A robot's turret may turn 180 degrees either way before a dog under it meets a stop, so the stop has to give way by 30 mm to each side. It runs in a groove 35.5 mm wide, 252 long and 29 deep. With z = 0 on the groove's floor and the origin at the groove's middle, x toward the swivel axis, a keeper plate covers the groove for x below -11 from z = 29. The dog is 30 mm wide, spans x = -7 to 20 and reaches down to z = 32, and its cast sides taper by 1.2 degrees toward the bottom; the turret's underside is at 52. At each end a 22 mm steel tube, 70 long and centred at z = 14.5, takes the blow, up to 40 kN. 2,000 stops are needed yearly, for oily, dusty places.

The nose has to take 40 kN without yielding, so that only the tubes fold. I mill it from quenched and tempered 42CrMo4 flat bar and blacken it.

The foot is 35 × 64 mm and 28.8 high, so it slides under the keeper with 0.2 mm to spare. Its length gives the dog's high push a base against tipping. A ledge on the outer side, behind x = -9, lies under the keeper.

The nose is 24 mm wide and reaches z = 50, 2 mm below the turret. Half of it plus half the dog is 27 mm, less than the 30 mm of travel, so the full half-turn is free from both sides. The dog's sides taper downward, so it pushes at the nose's top edge, 21 mm above the root: 850 N m on 26.5 × 24²/6 = 2,540 mm³ is about 330 MPa, half the steel's yield of 650 MPa. Pockets 6 mm deep hold the tubes in line. The tubes then stand out by 64 mm, which leaves 252 − 64 − 2 × 64 = 60 mm in the groove, 30 each way.

The part in CadQuery (millimetres):

```python
"""Stop slide."""

import cadquery as cq

SLIDE = (35, 64, 50)
SLIDE_NOSE = 24
GROOVE_DEPTH = 29
TUBE_D = 22
TUBE_SUNK = 6
SLIDE_BODY_H, SLIDE_LEDGE_X = GROOVE_DEPTH - 0.2, -9

body = cq.Workplane("XY").box(SLIDE[0], SLIDE[1], SLIDE_BODY_H, centered=(True, True, False))
nose = cq.Workplane("XY", origin=(SLIDE_LEDGE_X, 0, 0)).box(
    SLIDE[0] / 2 - SLIDE_LEDGE_X, SLIDE_NOSE, SLIDE[2], centered=(False, True, False)
)
result = body.union(nose)

# seat of a crush tube
for side in (">Y", "<Y"):
    result = (
        result.faces(side)
        .workplane(origin=(0, 0, GROOVE_DEPTH / 2))
        .hole(TUBE_D + 0.2, TUBE_SUNK)
    )
```
